On the base of a benchtop instrument a small nitrogen regulator needs a stand, so that its gauge can be read and its hoses get away. 30 a year, painted white.

- Datum: the base's flat top, where three M4 threads lie on a 48 mm circle and take 7 mm of screw.
- The regulator is 40 x 36 mm in plan, weighs 0.2 kg and has an M8 thread, 9 mm deep, in the middle of its underside.
- Its gauge is centred 17 mm above that underside and is 38 mm across, so it hangs 2 mm lower than the body. The gauge's back lies 18 mm from the axis.
- The gauge's centre should come 60 to 80 mm above the base.
- The knob's top is 86 mm above the underside; a hand may push it sideways with 50 N.
- Floor space: 70 mm diameter.

A height of 50 mm puts the gauge's centre at 67 mm, inside the range asked for. The column is 34 mm thick. The gauge hangs 2 mm down in front of it, with its back 18 mm from the axis, so a 36 mm column would leave nothing for paint or tolerance, and the gauge would foul it as the regulator is screwed on; 34 mm leaves 1 mm less the paint. That still gives the regulator a broad shoulder to be screwed against, so a push on the knob tips it on the shoulder and hardly bends the M8 stud. The stud is 8 mm long and can't bottom in the 9 mm thread.

Which way the gauge faces when the thread pulls tight is chance. The foot can be bolted down in three positions, 120 degrees apart, and shim rings between shoulder and regulator do the rest. 120 degrees is a third of the 1.25 mm pitch, so 0.4 mm of shims is the most it takes, and each 0.1 mm turns the gauge by 29 degrees. So up to four rings of 0.1 mm go over the stud as each regulator is fitted, which brings the gauge within 15 degrees of where it should face. They are cut from stainless shim with an 8.5 mm hole, and are 30 mm across, so that the regulator still stands broadly.

The foot is 60 mm across, enough for the screw heads between column and rim. It is 13 mm thick, which with 20 mm screws gives exactly the 7 mm of entry. A 50 N push at 136 mm above the base makes 6.8 N m, a pull of a few hundred newtons at most on the M4 screws.

Everything but the three holes is round, so the post is turned in one piece from aluminium 6061-T6 bar.

The model, in build123d:

```python
"""Regulator post."""

import math
from build123d import *

UP = (0, 0, 1)
CUT = Mode.SUBTRACT
CLEAR = {2: 2.4, 2.5: 2.9, 3: 3.4, 4: 4.5, 5: 5.5, 6: 6.6, 8: 9}  # ISO 273 medium
RELIEF = {0.5: (0.8, 1), 0.7: (1.1, 1.5), 0.75: (1.2, 2), 0.8: (1.3, 2), 1: (1.6, 2), 1.25: (2, 2.5), 1.5: (2.3, 3), 2: (3, 4)}  # DIN 76, by pitch: under the diameter, wide


def polar(r, angle, z=0):
    return (r * math.cos(math.radians(angle)), r * math.sin(math.radians(angle)), z)


def circle_of(n, d, z=0, start=0):
    return [polar(d / 2, start + k * 360 / n, z) for k in range(n)]


def level(points, z):
    return [(p[0], p[1], z) for p in points]


def at(point, way=UP):
    return Location(Plane(point, z_dir=way))


REGULATOR_BOLTS = circle_of(3, 48, start=30)
REGULATOR_FOOT_D = 60
REGULATOR_FOOT_T = 13
REGULATOR_POST_D = 34  # the gauge hangs lower than the shoulder, and its back passes 18 from the axis
REGULATOR_POST_H = 50


def drill(d, depth, points, way=UP):
    """Holes into a face that looks along way."""
    with Locations(*[at(p, way) for p in points]):
        Cylinder(d / 2, depth, align=(Align.CENTER, Align.CENTER, Align.MAX), mode=CUT)


def outline(points, plane=Plane.XY, radius=0):
    turn = sum(a[0] * b[1] - b[0] * a[1] for a, b in zip(points, [*points[1:], points[0]]))
    with BuildSketch(plane) as sketch:
        Polygon(*(points if turn > 0 else points[::-1]), align=None)
        if radius:
            fillet(sketch.vertices(), radius)
    return sketch.sketch


def section(*points):
    """Half section of a turned piece, from diameters and heights."""
    return outline([(d / 2, z) for d, z in points], Plane.XZ)


def stud(d, pitch, tip, shoulder):
    """Half section of a male thread, from its chamfered tip to the relief at its shoulder."""
    under, wide = RELIEF[pitch]
    way = math.copysign(1, shoulder - tip)
    return [(d - under, tip), (d, tip + way * under / 2), (d, shoulder - way * wide), (d - under, shoulder - way * wide), (d - under, shoulder)]


with BuildPart() as post:
    revolve(section((0, 0), (REGULATOR_FOOT_D, 0), (REGULATOR_FOOT_D, REGULATOR_FOOT_T - 1), (REGULATOR_FOOT_D - 2, REGULATOR_FOOT_T), (REGULATOR_POST_D, REGULATOR_FOOT_T),
                    (REGULATOR_POST_D, REGULATOR_POST_H), *stud(8, 1.25, REGULATOR_POST_H + 8, REGULATOR_POST_H)[::-1], (0, REGULATOR_POST_H + 8)), Axis.Z)
    drill(CLEAR[4], REGULATOR_FOOT_T, level(REGULATOR_BOLTS, REGULATOR_FOOT_T))

result = post.part
```
